- Needed: 30,000 a year, one on each removable water tank of a floor robot.
- Job: closes the well in which the tank's release button slides up and down, stops the button at the top, and guides its hook.
- Datum: robot centre on the floor; y forward, z up. The tank's top is at z = 72, its rear wall there at radius 159.6. The tank is polycarbonate and can be recessed to suit.
- Well: open at the rear wall, front edge at y = -145.5, up to 38 mm wide at its top.
- Button: at rest its top is at z = 70.8; a spring lifts it with 2.6 N.
- Hook: x = ±7, y = -150.6 to -146.3, passes up through the cover and moves 3.4 mm. Its front face is cored, which leaves a middle rib and two sides, together 5.3 mm wide at the cover.
- Gaskets push the tank rearward with 7 N. The hook passes this on to the cover, and the tank may shift only 0.1 mm.
- Nothing may stand above z = 72.4. Water and wet hands.

Polycarbonate like the tank's lets me weld the cover on by ultrasound, with no screws or glue near the water. A cut sheet would do for the outline, but the weld needs a fine ridge underneath to melt first, so I mould it.

The plate is 1.2 mm thick, from the resting button up to flush with the tank's top. At 40 mm wide it overlaps the well on both sides and in front, and its rear edge follows the tank's round wall. The ridge, 0.45 mm wide and 0.35 high, runs along these three sides.

The hook's slot is 14.8 × 4.7 mm. It has 0.4 mm of play at each side and about 0.3 behind, but less than 0.1 in front. That front edge carries the gaskets' push, so its gap is what the tank could shift. The hook's cored front touches it over only 5.3 mm, but the stress is small: 7 / (5.3 × 1.2) = 1.1 MPa.

CAD program (CadQuery, mm):

```python
"""Latch cover."""

import math
import cadquery as cq

DRAFT = 0.6  # degrees, on the tank's walls; this thin plate's edges are straight
BODY_R = 160
TANK_TOP = 72
SEAM_Z = 37
DIRECTOR = (0.45, 0.35, 0.05)  # width, height and tip of the ridges that melt in the ultrasonic welds
BUTTON_HALF = 16
BUTTON_BACK = -146
COVER_T = 1.2
HOOK_HALF = 7
HOOK_T = 4.6


def grown(height):
    return abs(height) * math.tan(math.radians(DRAFT))


def band(x, y0, y1, t):
    """The corners of a strip t wide along a U-shaped path, open at y0."""
    h = t / 2
    return [
        (-x - h, y0), (-x - h, y1 + h), (x + h, y1 + h), (x + h, y0),
        (x - h, y0), (x - h, y1 - h), (-x + h, y1 - h), (-x + h, y0),
    ]


COVER_Z = TANK_TOP - COVER_T

cover = (
    cq.Workplane("XY", origin=(0, 0, COVER_Z))
    .moveTo(-BUTTON_HALF - 4, -170)
    .rect(2 * (BUTTON_HALF + 4), BUTTON_BACK + 4 + 170, centered=False)
    .moveTo(0, BUTTON_BACK - HOOK_T / 2 - 0.25)
    .rect(2 * HOOK_HALF + 0.8, HOOK_T + 0.1)  # close in front of the hook, so that the tank stays on its gaskets
    .extrude(COVER_T)
)
body = (
    cq.Workplane("XY", origin=(0, 0, COVER_Z))
    .circle(BODY_R - grown(TANK_TOP - SEAM_Z))
    .extrude(COVER_T)
)
cover = cover.intersect(body)

# An energy director, drawn as moulded, standing in the face that it melts into.
x, y = BUTTON_HALF + 3.4, BUTTON_BACK + 2
director = (
    cq.Workplane("XY", origin=(0, 0, COVER_Z))
    .polyline(band(x, -157, y, DIRECTOR[0]))
    .close()
    .workplane(offset=-DIRECTOR[1], origin=(0, 0, COVER_Z))
    .polyline(band(x, -157, y, DIRECTOR[2]))
    .close()
    .loft(ruled=True)
)

result = cover.union(director)
```
